Two rotors of a 57 g toy quadcopter turn clockwise seen from above and need this propeller, 400,000 a year; the other two turn the opposite way, and assemblers must be able to tell the two hands apart. It goes on a plain 0.8 mm motor shaft that stands 5.0 mm out of the can, round whose foot is a nose 2.5 mm across and 0.5 mm high, and it runs in a bore 48 mm across that begins to close in 6.5 mm above the can. Each must lift 14 g at about 29,000 rpm and 22 g at about 36,500 rpm with no more than 1.1 mN m, and survive touching soft foam.

At 44 mm across, the tips clear the bore by 2 mm. Lifting 14 g through that disc needs a downwash of about 6.2 m/s. A pitch of 25 mm at 29,000 rpm advances 12 m/s, so the outer blade still meets the air at some 6 degrees. The blade is widest, 7 mm, at 13 mm radius. It is 0.85 mm thick, bevelled to 0.3 mm edges and slightly hollow underneath for lift.

PP bends when it touches something, and a two-part mould gated at the hub makes the piece in one shot. The hub is 3 mm across. Its bore is a hexagon 0.72 mm over the flats, so the 0.8 mm shaft crushes six flats and hardly stretches the thin hub. A small cone leads the shaft in. The hub sits 0.8 mm above the can, clear of the nose. A pip 1.2 mm across on each blade marks the clockwise hand. The pip's flat foot starts 2.65 mm above the hub's underside, inside the blade: the sloping back falls to about 2.73 mm under the pip's trailing side, and the underside rises to about 2.49 mm under its leading side. A foot 0.2 mm higher would leave a gap of 0.12 mm over the back, an undercut that holds the piece in the mould.

The part in CadQuery (millimetres):

```python
"""Propeller A, the clockwise one; z = 0 is the hub's underside, 0.8 mm above the motor can."""

import math
import cadquery as cq

MARK_D, MARK_HIGH = 1.2, 0.3  # the pip on each blade: its diameter and half its height over PROP_PLANE + BLADE_THICK
MARK_SINK = 0.2  # the pip's foot lies so far below that level, inside the sloping blade, and leaves no undercut
SHAFT_OUT = 5.0
PROP_LIFT = 0.8  # hub over the can
PROP_HUB_D, PROP_HUB_HIGH, PROP_BORE = 3.0, 5.2, 0.72
PROP_PLANE = 2.0
PROP_PITCH, PROP_ROOT = 25.0, 5.0
BLADE_EDGE, BLADE_THICK, BLADE_BEVEL = 0.3, 0.85, 0.8
BLADE_CAMBER = 0.04  # the underside is hollow by this share of the width
BLADE = ((1.0, 2.0), (4.0, 3.6), (7.0, 5.5), (10.0, 6.7), (13.0, 7.0), (16.0, 6.6), (18.5, 5.8), (20.5, 4.5), (21.9, 2.4))  # radius and width
PROP_MARK_R = 6.0


def blade_height(x, y, hand):
    """Height of the blade's chord: a screw surface that eases toward the root."""
    return PROP_PLANE + hand * y * PROP_PITCH / (2 * math.pi) / math.hypot(x, PROP_ROOT)


def blade(hand):
    """A cambered blade of even thickness, its back bevelled toward both edges."""
    edge, thick = cq.Vector(0, 0, BLADE_EDGE), cq.Vector(0, 0, BLADE_THICK)
    sections = []
    for x, wide in BLADE:
        aft = cq.Vector(x, -wide / 2, blade_height(x, -wide / 2, hand))
        fore = cq.Vector(x, wide / 2, blade_height(x, wide / 2, hand))
        under = cq.Edge.makeThreePointArc(aft, cq.Vector(x, 0, PROP_PLANE + BLADE_CAMBER * wide), fore)
        back = [under.positionAt(share) + thick for share in (1 - BLADE_BEVEL / wide, 0.5, BLADE_BEVEL / wide)]
        sections.append(
            cq.Wire.assembleEdges(
                [
                    under,
                    cq.Edge.makeLine(fore, fore + edge),
                    cq.Edge.makeLine(fore + edge, back[0]),
                    cq.Edge.makeThreePointArc(*back),
                    cq.Edge.makeLine(back[2], aft + edge),
                    cq.Edge.makeLine(aft + edge, aft),
                ]
            )
        )
    return cq.Workplane(obj=cq.Solid.makeLoft(sections))


def propeller(hand):
    """Two blades, 44 mm across; hand 1 lifts when it turns anticlockwise from above."""
    one = blade(hand)
    prop = (
        cq.Workplane("XY")
        .circle(PROP_HUB_D / 2)
        .extrude(PROP_HUB_HIGH)
        .faces(">Z")
        .edges()
        .fillet(0.8)
        .union(one)
        .union(one.rotate((0, 0, 0), (0, 0, 1), 180))
    )
    if hand < 0:
        marks = (
            cq.Workplane("XY", origin=(0, 0, PROP_PLANE + BLADE_THICK - MARK_SINK))
            .pushPoints([(PROP_MARK_R, 0), (-PROP_MARK_R, 0)])
            .circle(MARK_D / 2)
            .extrude(2 * MARK_HIGH + MARK_SINK)
        )
        prop = prop.union(marks)
    # The shaft crushes the six flats of the bore, so that the hub itself is hardly stretched
    bore = cq.Workplane("XY").polygon(6, PROP_BORE / math.cos(math.pi / 6)).extrude(SHAFT_OUT - PROP_LIFT)
    lead_in = cq.Workplane(obj=cq.Solid.makeCone(PROP_BORE / 2 + 0.3, PROP_BORE / 2 - 0.05, 0.35))
    return prop.cut(bore).cut(lead_in)


result = propeller(-1)
```
